- Cam follower for one finger of a pneumatic escapement; two per unit, 4,000 a year.
- Turns on a fixed, hardened 2.5 mm needle.
- Runs between two flat walls 2.6 mm apart.
- With the finger out, the needle is 12.62 mm from the cam's pivot. The roller then sits between two cam arcs about that pivot, at radii of 10.07 and 14.99 mm. At rest it should touch neither, with 0.1 to 0.15 mm free at the outer one.
- Worst radial load: 32 N, from the hardened cam.
- Greased once at assembly; it rolls on and off the cam's edges at every stroke.

The outer arc sets the diameter: 14.99 - 12.62 = 2.37 mm from needle to arc, so a 4.5 mm roller leaves 0.12 mm. The inner side then has 0.3 mm.

Needle and cam are both hard, so the roller is 100Cr6, turned and parted from bar, hardened to 60 HRC and ground on its rim and faces. The bore is 2.6 mm. Its 0.1 mm of play holds grease and covers what the hole moves in hardening, which saves grinding such a small bore. The wall is 0.95 mm.

At 2.4 mm wide it has 0.1 mm free at each wall. Pressure on the needle is 32 / (2.5 x 2.4) = 5.3 MPa, light for a part that only rolls a little at each stroke. The rim's edges are broken by 0.1 mm so they don't score the walls. The bore is countersunk by 0.1 mm at one end only, the end that goes onto the needle first. Its other edge stays square and must be free of burrs, as that face runs against a wall too.

The part in CadQuery (millimetres):

```python
"""Roller. As wide as the cam."""

import cadquery as cq

EDGE = 0.2  # twice the width of a broken edge
SLIP = 0.1
PIN_D = 2.5
ROLLER_D, ROLLER_BORE = 4.5, PIN_D + SLIP  # the play holds grease, and covers what the bore moves in hardening
CAM_T = 2.4

roller = (
    cq.Workplane("XY")
    .cylinder(CAM_T, ROLLER_D / 2)
    .edges("%CIRCLE")
    .chamfer(EDGE / 2)
    .faces(">Z")
    .workplane(origin=(0, 0, CAM_T / 2))
    .cskHole(ROLLER_BORE, ROLLER_BORE + EDGE, 90)
)

result = roller
```
